- Joins a 1,000 mm pipe chuck to the turning ring of its bearing, which it must not touch electrically.
- Datum: the turning axis; z = 0 on a 6 mm insulating ring at the back.
- That ring has a hub 639.75 mm across that rises 11 mm and lines the 580 mm bore.
- 36 M12 screws on a 790 mm circle go into the bearing through 15 mm insulating sleeves. Their heads press on a clamp ring in an insulating tray, 43 mm wide on the same circle, whose floor must lie at z = 11.
- The chuck's back is at z = 21, with a 904 mm recess for centring, 10.5 mm deep. Six M20 screws on a 950 mm circle reach 20 mm in.
- A brass current ring is fixed to the back by twelve M5 screws on a 976 mm circle.
- A rubber lip of radius 497 mm seals on the rim.
- Load: 24.5 kN of pipe, 6,000 N m of torque. Ten a year.

Centring, flatness and 400 A of contact all need machined faces, so this is a flame-cut S355 ring, milled all over. A cast blank would need a pattern for a plain ring.

The rim is 21 mm thick, which gives the M20 screws 20 mm of thread, one diameter. A spigot 10 mm high and 903.75 mm across enters the chuck with 0.25 mm of play; the chuck is clocked true before it is tightened.

From the front a 44 mm wide groove goes down to z = 11 and takes the insulating tray with 0.5 mm a side. The 11 mm of steel left below it is what the 36 screws clamp. Their holes are 15.5 mm, so the sleeves fit and no screw touches the adapter.

At the back a recess 640 mm across and 11.5 mm deep clears the insulating hub. The rim is 996 mm across, which presses the rubber lip by 1 mm. The twelve M5 threads are blind, 10 mm deep.

The part in CadQuery (millimetres):

```python
"""Adapter. z = 0 lies on the insulating ring, over whose hub it goes; its spigot enters the chuck.
It is clocked true before its screws are tightened, and so is the chuck on its spigot."""

import math
import cadquery as cq


def sin(degrees):
    return math.sin(math.radians(degrees))


def cos(degrees):
    return math.cos(math.radians(degrees))


def tan(degrees):
    return math.tan(math.radians(degrees))


def polar(radius, angle):
    return (radius * cos(angle), radius * sin(angle))


def circle_of(radius, count, first=0):
    return [polar(radius, first + k * 360 / count) for k in range(count)]


PITCH = {5: 0.8, 6: 1, 8: 1.25, 10: 1.5, 12: 1.75, 16: 2, 20: 2.5}
LEAD_IN = 1  # chamfer of bores, spigots and shaft ends
OUTER_BOLT_R = 790 / 2
OUTER_BOLTS = circle_of(OUTER_BOLT_R, 36, 5)
SLIP_SCREWS = circle_of(488, 12, 15)
SLIP_TAP = 10
INSULATOR_HUB, INSULATOR_HUB_H = 640, 11  # width of the recess for the insulating hub, and the hub's height
CLAMP_W = 36
TRAY_T = 3
TRAY_PLAY = 0.5
TRAY_Z = 11
BUSH_HOLE = 15.5
TRAY_ROOM = [OUTER_BOLT_R + side * (CLAMP_W / 2 + 2 * TRAY_PLAY + TRAY_T) for side in (-1, 1)]
CHUCK_BORE = 580
RIM_SCREWS = circle_of(475, 6)
CAVITY_D = 904
ADAPTER_T, ADAPTER_D, SPIGOT_H, HUB_ROOM = 21, 996, 10, INSULATOR_HUB_H + 0.5
SPIGOT_PLAY = 0.25


def turned(*profile):
    """Revolves a profile of (radius, z) about Z."""
    return cq.Workplane("XZ").polyline(profile).close().revolve(360, (0, 0, 0), (0, 1, 0))


def tap_drill(d, pitch=None):
    return round(d - (pitch or PITCH[d]) + 0.001, 1) if d != 12 or pitch else 10.2


def tapped(d, depth):
    """A blind thread up from z = 0, drilled three pitches deeper, with the drill's point."""
    r, drill_r, drill_depth = d / 2, tap_drill(d) / 2, depth + 3 * PITCH[d]
    return turned((0, 0), (r, 0), (r, depth), (drill_r, depth), (drill_r, drill_depth), (0, drill_depth + drill_r / tan(59)))


bore, seat, rim, front, top, c = CHUCK_BORE / 2, INSULATOR_HUB / 2, ADAPTER_D / 2, (CAVITY_D - SPIGOT_PLAY) / 2, ADAPTER_T + SPIGOT_H, LEAD_IN
adapter = turned((bore, HUB_ROOM), (seat, HUB_ROOM), (seat, c), (seat + c, 0), (rim - c, 0), (rim, c), (rim, ADAPTER_T), (front, ADAPTER_T), (front, top - c), (front - c, top), (bore, top))

tray_groove = cq.Workplane("XY", origin=(0, 0, TRAY_Z)).circle(TRAY_ROOM[1]).circle(TRAY_ROOM[0]).extrude(top - TRAY_Z)
bolt_holes = cq.Workplane("XY").pushPoints(OUTER_BOLTS).circle(BUSH_HOLE / 2).extrude(top)
rim_holes = cq.Workplane("XY").pushPoints(RIM_SCREWS).circle(10).extrude(top)
slip_hole = tapped(5, SLIP_TAP).val()
slip_holes = cq.Workplane("XY").pushPoints(SLIP_SCREWS).eachpoint(lambda loc: slip_hole.moved(loc))

result = adapter.cut(tray_groove).cut(bolt_holes).cut(rim_holes).cut(slip_holes)
```
